Two stands carry a 3 m sewing rail at about 1 m height. This part joins them near the floor, so that they keep their distance and do not rack.

- The uprights' inner faces are 3,000 mm apart. They are 45-module aluminium profile with slots 10.2 mm wide and lips 4.5 mm thick.
- An M10 x 20 button-head screw sits behind the lips at each end, and 15.5 mm of it reaches out of the slot. A key reaches it through the upright.
- The part's axis lies on the slot's middle, 327.5 mm above the floor. It is slid down the slots from above with its screws loosely fitted.
- Load: a 30 N push along the rail at 1.05 m racks the frame with 32 N m. Take 16 N m at each end.
- Damp floors, and bare hands during set-up.
- 150 a year.

The part has to set a length and resist 16 N m at each end, with one screw per joint. A 45 x 45 length of 6063-T6 profile does both. Its square end bears on the upright 22.5 mm either side of the screw, so the moment adds 16 / 0.0225 = 0.7 kN of pull, which is light for an M10.

The profile's 8.5 mm core hole is already the tapping size for M10, so neither end needs drilling. The thread runs 18 mm deep for the 15.5 mm of screw that enters.

The bar is sawn to 3,000 mm, and that cut sets the distance between the stands near the floor. It is too long to tumble, so the outer edge of each end is broken 0.3 mm by hand.

The part in CadQuery (millimetres):

```python
"""Lower tie. It is drawn standing along z, with the origin in the middle of one end; between the stands it lies level."""

import cadquery as cq

MODULE = 45
HALF = MODULE / 2
PROFILE_R = 3
SKIN = 1.8
SLOT, LIP, LIP_TIP = 10.2, 4.5, 2.5  # mates with slot 10 T-nuts
SLOT_ROOM, SLOT_DEPTH = 24, 14.5
CORE_D, CORE_THREAD = 8.5, 18  # core hole for M10, and its tapped length
THREAD_D = 10
SAWN_EDGE = 0.3  # bars too long to tumble are deburred by hand where no cap covers their ends
SPAN = 3000  # between the uprights


def mirrored(half):
    """Corners of a whole outline from those right of its middle line."""
    return [*half, *[(-u, v) for u, v in reversed(half)]]


ROOM = HALF - SKIN
FLOOR = HALF - SLOT_DEPTH
WEB = SLOT_ROOM / 2 + SKIN


def slot_section():
    """A T-slot in the face at v = HALF of a cell."""
    tip, wide = SLOT / 2 + LIP_TIP, SLOT_ROOM / 2
    return cq.Workplane("XY").polyline(mirrored([
        (SLOT / 2, HALF + 1),
        (SLOT / 2, HALF - LIP),
        (tip, HALF - LIP),
        (tip, ROOM),
        (wide, ROOM),
        (wide, wide + 1.4),
        (FLOOR - 1.4, FLOOR),
    ])).close()


bar = (
    cq.Workplane("XY")
    .box(MODULE, MODULE, SPAN, centered=(True, True, False))
    .edges("|Z").fillet(PROFILE_R)
)
slot = slot_section().extrude(SPAN)
for turn in (0, 90, 180, 270):
    bar = bar.cut(slot.rotate((0, 0, 0), (0, 0, 1), turn))

# The sawn edges are broken around the outside and the slots, not in the closed chambers
bar = bar.faces("<Z or >Z").edges().chamfer(SAWN_EDGE)

corner_chambers = (
    cq.Workplane("XY")
    .rarray(WEB + ROOM, WEB + ROOM, 2, 2)
    .rect(ROOM - WEB, ROOM - WEB)
    .extrude(SPAN)
    .edges("|Z").fillet(PROFILE_R - SKIN)
)
core = cq.Workplane("XY").circle(CORE_D / 2).extrude(SPAN)
low_tap = cq.Workplane("XY").circle(THREAD_D / 2).extrude(CORE_THREAD)
high_tap = cq.Workplane("XY", origin=(0, 0, SPAN)).circle(THREAD_D / 2).extrude(-CORE_THREAD)

result = bar.cut(corner_chambers).cut(core).cut(low_tap).cut(high_tap)
```
